Along each side of a machine column runs a slot 1,952 mm long, closed by a rubber lip seal. Design the piece that presses the seal's foot against the column's wall over the whole slot. Nine M4 studs, 240 mm apart, stand out of the wall on one line, centred on the slot's length. The seal's foot is 1.5 mm thick and reaches from 7.5 mm on one side of that line to 11 mm on the other, where the lip begins. The lip swings open by 44° each time the carriage passes and must bend freely there. Coating powder settles on everything. With two in each machine, 240 are needed a year.

Nuts alone would pinch the rubber at nine points and let it gape between them, so a continuous bar has to spread the clamping. I saw it from 15 x 3 mm aluminium flat, which needs only drilling and no coating against rust.

Centred on the studs, the 15 mm width covers the foot to its outer edge and stops 3.5 mm short of the lip's root, which leaves the rubber free to bend. The length is 1,960 mm, 4 mm past the slot at each end, and the last studs are 20 mm from the ends.

The holes are 5.5 mm for M4 studs. Over 1,920 mm from first stud to last, small errors in pitch add up, and the extra room lets the bar drop over all nine at once. The nuts, 7 mm across flats, are still wider than the holes.

The part in CadQuery (millimetres):

```python
"""Seal strip. z runs along it from the middle of the slot; y counts from the middle of the machine, so the line of studs lies at y = -150."""

import cadquery as cq

CLEAR = {3: 3.4, 4: 4.5, 5: 5.5, 6: 6.6, 8: 9, 10: 11}  # clearance holes
SLOT_FROM = 405
SLOT_TO = 2357
SEAL_L = SLOT_TO - SLOT_FROM + 8
STRIP_Y, STRIP_W, STRIP_T = -150, 15, 3
SEAL_STUDS = [(STRIP_Y, 240 * k) for k in range(-4, 5)]

result = (
    cq.Workplane("YZ", origin=(-STRIP_T / 2, 0, 0))
    .center(STRIP_Y, 0)
    .rect(STRIP_W, SEAL_L)
    .extrude(STRIP_T)
    .copyWorkplane(cq.Workplane("YZ"))
    .pushPoints(SEAL_STUDS)
    .circle(CLEAR[5] / 2)
    .extrude(STRIP_T, both=True, combine="cut")
)
```
